One shaft drives all four rows of a planter at 30 r/min. Positions are from the machine's middle. A chain drives it 625 mm to the left, beside a bearing at 654 left. Each row brings its own bearing, at 419 and 74 left and 206 and 486 right, with its sprocket 57 mm further right. Rows are reset sideways by up to 50 mm, and the last sprocket's hub can then reach 612 right. Bearings and sprockets are bought, in any usual bore and shape. Each row's clutch slips at 30 N m; with all four slipping, the driving chain pulls 3.7 kN. The left end, at 668, takes an M6 magnet carrier. The shaft runs open to mud and is threaded in from the right. Twenty a year.

The rows must slide along the shaft and still be driven, so a plain hexagon bar suits better than a round one with long keyways. Hexagon-bore bearings and sprockets are sold ready made. The shaft then needs only a saw cut and one tapped hole.

It is bright C45, 22.2 mm across flats, zinc plated against mud. Taking only the circle inside the hexagon, 120 N m gives 56 MPa in torsion. The driving chain acts 29 mm from the left bearing, in a span that grows to 285 mm when the first row is reset. That makes 96 N m and 89 MPa in bending. Together that is about 130 MPa.

The bar runs from 668 left to 620 right, 1,288 mm in all, so the last hub stays fully on it at its outermost setting. The left end has an M6 thread 12 mm deep for the magnet carrier.

CAD program (CadQuery, mm):

```python
"""Main shaft, drawn along z: z = 0 is the machine's middle, and +z is to its right."""

from math import cos, radians, tan
import cadquery as cq

PITCH = {3: 0.5, 4: 0.7, 5: 0.8, 6: 1, 8: 1.25, 10: 1.5, 12: 1.75, 16: 2}
HEX = 22.225
SHAFT_ENDS = (-668, 620)


def blind_hole(d, start, depth):
    """A drilled hole with the point of a 118 degree drill."""
    return (
        cq.Workplane("XZ", origin=start)
        .polyline([(0, 0), (d / 2, 0), (d / 2, depth), (0, depth + d / 2 / tan(radians(59)))])
        .close()
        .revolve(360, (0, 0), (0, 1))
    )


def blind_thread(d, start, depth):
    bore = cq.Workplane("XY", origin=start).circle(d / 2).extrude(depth)
    return blind_hole(d - PITCH[d], start, depth + 3 * PITCH[d]).union(bore)


def hexagon(flats, start, end):
    return (
        cq.Workplane("XY")
        .workplane(offset=start)
        .polygon(6, flats / cos(radians(30)))
        .extrude(end - start)
    )


result = hexagon(HEX, *SHAFT_ENDS).cut(blind_thread(6, (0, 0, SHAFT_ENDS[0]), 12))
```
